Where a tiller's rotor shaft leaves its gear case, this part carries the bearing and keeps oil in and soil out. Along the shaft from the middle of the case, the 10 mm side plate stands at x 40 to 50 and has a 94 mm bore. The taper bearing's outer ring is 80 mm across and must be held at x = 59.5, pushed outward. The shaft is 40 mm, its lip seal 55 × 7, and the turning rotor hub begins at x = 80 with an 84 mm face. A stump caught by the outermost blade loads the bearing with about 26 kN. The part must come off to change the seal or the bearing's shims, and 600 are made a year.

The bearing is wider than the plate, so the cap has to house it and hand its load over. A 94 mm spigot bears in the plate's bore over 8 mm, behind a 1 mm lead-in: 26,000 / (94 × 8) = 35 MPa of pressure. That leaves a 7 mm wall round the bearing's ring. A shoulder at 59.5 takes the outward push.

A 134 mm flange, 8 thick, holds the cap with six M8 screws on a 114 mm circle, so the plate takes the side load and the screws mainly the end thrust. The spigot has 0.04 mm of play and the plate's tapped holes go right through, so liquid sealant under the flange and on the screws' threads keeps the oil in there.

Beyond the bearing the nose narrows to 70 mm and takes the seal in a 55 mm seat. It stops at x = 78, 2 mm from the hub, whose wider face covers the seal and leaves roots and string little gap to wind into. Everything is round, so I turn it from C45 bar; bearing seat and spigot can be cut from the same side, which keeps them concentric.

CAD program (CadQuery, mm):

```python
"""Output cap. Z is the brief's x: along the shaft, outward from the middle of the case."""

import cadquery as cq

ARM_IN = 40
ARM_PLATE = 10
B30208 = (40, 80, 19.75)
TIGHT = 0.015


def stepped(*steps, edge=0.5):
    """A turned line from (diameter, from z, to z) steps; both ends get a lead-in, which in a bore is negative."""
    line = [(d / 2, z) for d, z0, z1 in steps for z in (z0, z1)]
    (r0, z0), (r1, z1), c = line[0], line[-1], abs(edge)
    return [(r0 - edge, z0), (r0, z0 + c), *line[1:-1], (r1, z1 - c), (r1 - edge, z1)]


def bored(*steps):
    return stepped(*steps, edge=-0.5)


CONE_W = ARM_IN - 0.25
ARM_OUT = ARM_IN + ARM_PLATE
CUP_W = CONE_W + B30208[2]
NOSE_END = 78
OUTPUT_SPIGOT = 94
ROTOR_SEAL = (B30208[0], 55, 7)

outside = stepped(
    (OUTPUT_SPIGOT - 0.04, ARM_IN + 1, ARM_OUT),
    (134, ARM_OUT, ARM_OUT + 8),
    (OUTPUT_SPIGOT, ARM_OUT + 8, 68),
    (70, 68, NOSE_END),
    edge=1,
)
inside = bored(
    (B30208[1] - TIGHT, ARM_IN + 1, CUP_W),
    (69, CUP_W, CUP_W + 3),
    (48, CUP_W + 3, NOSE_END - 7.5),
    (ROTOR_SEAL[1], NOSE_END - 7.5, NOSE_END),
)
d = 9

piece = (
    cq.Workplane("XZ")
    .polyline([*outside, *inside[::-1]])
    .close()
    .revolve(360, (0, 0, 0), (0, 1, 0))
)

bolt_holes = (
    cq.Workplane("XY", origin=(0, 0, ARM_IN + 1))
    .polarArray(57, 30, 360, 6)
    .circle(d / 2)
    .extrude(NOSE_END - ARM_IN - 1)
)

result = piece.cut(bolt_holes)
```
